Four servo wires run down the outside of a robot's shin and must not snag or wander as knee and ankle bend. Design the clip that holds them.

- The wires are 1.2 mm in diameter and lie side by side, flat on the shin.
- The shin is a plate 1.2 mm thick, open on both sides, with two 2.2 mm holes 10 mm apart. The wires pass midway between the holes, at right angles to the line that joins them.
- The clip must not turn, and must come off with a small screwdriver.
- It must not cut or pinch the wires.
- Indoor use, with knocks from falls.
- 1,000 a year. No mould can be made for it.

With no mould allowed, I print the clip in PA12 powder, where a batch of small pieces needs no tooling and no supports.

It is a bridge, 16 by 5 mm and 2.8 mm high. The tunnel is 5.6 mm wide and 1.5 mm high: four wires take 4.8 mm side by side, and 0.3 mm stays free above them, so they are guided and not clamped. That leaves a 1.3 mm roof.

One M2 screw through a 2.2 mm hole holds it. A single screw would let it turn, so the other end has a peg of 1.8 mm diameter that drops into the second hole. The peg is 1.2 mm long and ends flush with the plate's far side. Clip and plate together are 4 mm thick, so an M2 x 6 screw still fills a standard 1.6 mm nut behind, which must be held while the screw turns.

The part in FreeCAD (millimetres):

```python
"""Lead clip. Bridges four wires on the shin; a peg keeps it from turning about its screw."""

import FreeCAD as App
import Part
from FreeCAD import Vector

T = 1.2  # thickness of the shin's plate, and so the peg's length
M2_CLEAR = 2.2
CLIP_X = 5
CLIP_L, CLIP_W, CLIP_H, CLIP_GAP = 16, 5, 2.8, 1.5

clip = Part.makeBox(CLIP_L, CLIP_W, CLIP_H, Vector(-CLIP_L / 2, -CLIP_W / 2, 0))
clip = clip.makeFillet(1.2, [e for e in clip.Edges if e.BoundBox.ZLength > CLIP_H / 2])

gap_l = 2 * CLIP_X - 4.4
clip = clip.cut(Part.makeBox(gap_l, CLIP_W, 2 * CLIP_GAP, Vector(-gap_l / 2, -CLIP_W / 2, -CLIP_GAP)))
clip = clip.fuse(Part.makeCylinder(0.9, T, Vector(-CLIP_X, 0, -T)))
clip = clip.cut(Part.makeCylinder(M2_CLEAR / 2, CLIP_H + 2, Vector(CLIP_X, 0, -1)))

result = clip.removeSplitter()
Part.show(result)
```
